A cylinder pulls a slide down, and the slide carries the shoulder of a pouring arm. Two of these side members, inner faces 80 mm apart, form the slide. Datum: the shoulder axle's centre, x rearward, y up, in mm.

- Axle: 40 diameter, in a needle bearing 47 outside and 20 wide. A bronze ring's 3 mm spigot sits in the same bore from outside.
- Levelling rod's pin: 25 diameter at (185, 120).
- Two guide rollers, 52 across, outside on 20 mm pins at (0, −75) and (0, 150).
- Cross-yoke between the members: x ±50, y −155 to −130. It pulls with up to 18.8 kN in all.
- The rod adds a tipping moment of 0.9 kN m on the slide.
- Inductive switches outside the slide must trip when their centres stand at (−90, −135) at the bottom and (−90, −105) at the top.
- Guide rails begin 37 mm out from the inner face.
- 100 a year, interchangeable.

The bearing decides the thickness. It takes 20 mm of width, the bronze ring needs 3 mm, and both want some plate round them, so I use 30 mm S355. That leaves 7 mm to the rails.

The plate is 130 mm wide at the yoke. Half the pull, 9.4 kN, crosses (130 − 47) × 30 = 2,490 mm² beside the axle's bearing: only 4 MPa. An arm with a 35 mm radius runs out to the levelling rod's pin.

The rollers stand 225 mm apart, so the tipping moment gives 0.9 / 0.225 = 4 kN, or 2 kN on each roller.

A nose 30 mm high reaches forward to x = −105. Its lower and upper edges trip the two switches. Both cheeks have it, so the two are identical.

The outline is plasma-cut. The bearing seat and pin holes are finished after welding, the second cheek located from the first.

CAD program (CadQuery, mm):

```python
"""Slide cheek."""

import math
import cadquery as cq

REAR_CRANK = (185, 120)
SLIDE_T = 30
SLIDE_HALF = 65
SLIDE_BELOW = 155
SLIDE_ABOVE = 190
SLIDE_NOSE = 105
NOSE_H = 30
NOSE_BELOW = 135
TRACK_PIN_D = 20
TRACK_AT = (-75, 150)
NEEDLE_D = 47
MOUTH = 0.5
ROD_PIN_D = 25
NEEDLE_SEAT = NEEDLE_D - 0.02


def rim_point(circle, angle):
    x, y, r = circle
    return x + r * math.cos(math.radians(angle)), y + r * math.sin(math.radians(angle))


def belt(*rounds):
    """The outline of a belt laid anticlockwise round circles (x, y, r); r = 0 is a corner."""
    nexts = rounds[1:] + rounds[:1]
    normals = [
        math.degrees(math.atan2(q[1] - p[1], q[0] - p[0]) - math.acos((p[2] - q[2]) / math.dist(p[:2], q[:2])))
        for p, q in zip(rounds, nexts)
    ]
    outline = cq.Workplane("XY").moveTo(*rim_point(rounds[0], normals[-1]))
    for k, (p, q) in enumerate(zip(rounds, nexts)):
        if p[2]:
            turn = (normals[k] - normals[k - 1]) % 360
            outline = outline.threePointArc(rim_point(p, normals[k] - turn / 2), rim_point(p, normals[k]))
        outline = outline.lineTo(*rim_point(q, normals[k]))
    return outline.close()


nose = (
    cq.Workplane("XY")
    .box(SLIDE_NOSE, NOSE_H, SLIDE_T, centered=False)
    .translate((-SLIDE_NOSE, -NOSE_BELOW, 0))
)

cheek = (
    belt(
        (-SLIDE_HALF, -SLIDE_BELOW, 0),
        (SLIDE_HALF, -SLIDE_BELOW, 0),
        (SLIDE_HALF, 0, 0),
        (*REAR_CRANK, 35),
        (SLIDE_HALF - 20, SLIDE_ABOVE - 10, 10),
        (10 - SLIDE_HALF, SLIDE_ABOVE - 10, 10),
    )
    .extrude(SLIDE_T)
    .union(nose)
    .faces(">Z")
    .workplane(origin=(0, 0, 0))
    .hole(NEEDLE_SEAT)
    .edges("%CIRCLE")
    .filter(lambda e: abs(2 * e.radius() - NEEDLE_SEAT) < 0.005)
    .chamfer(MOUTH)
)

cheek = (
    cheek.faces(">Z")
    .workplane(origin=(0, 0, 0))
    .pushPoints([REAR_CRANK])
    .hole(ROD_PIN_D)
    .faces(">Z")
    .workplane(origin=(0, 0, 0))
    .pushPoints([(0, y) for y in TRACK_AT])
    .hole(TRACK_PIN_D)
)

result = cheek
```
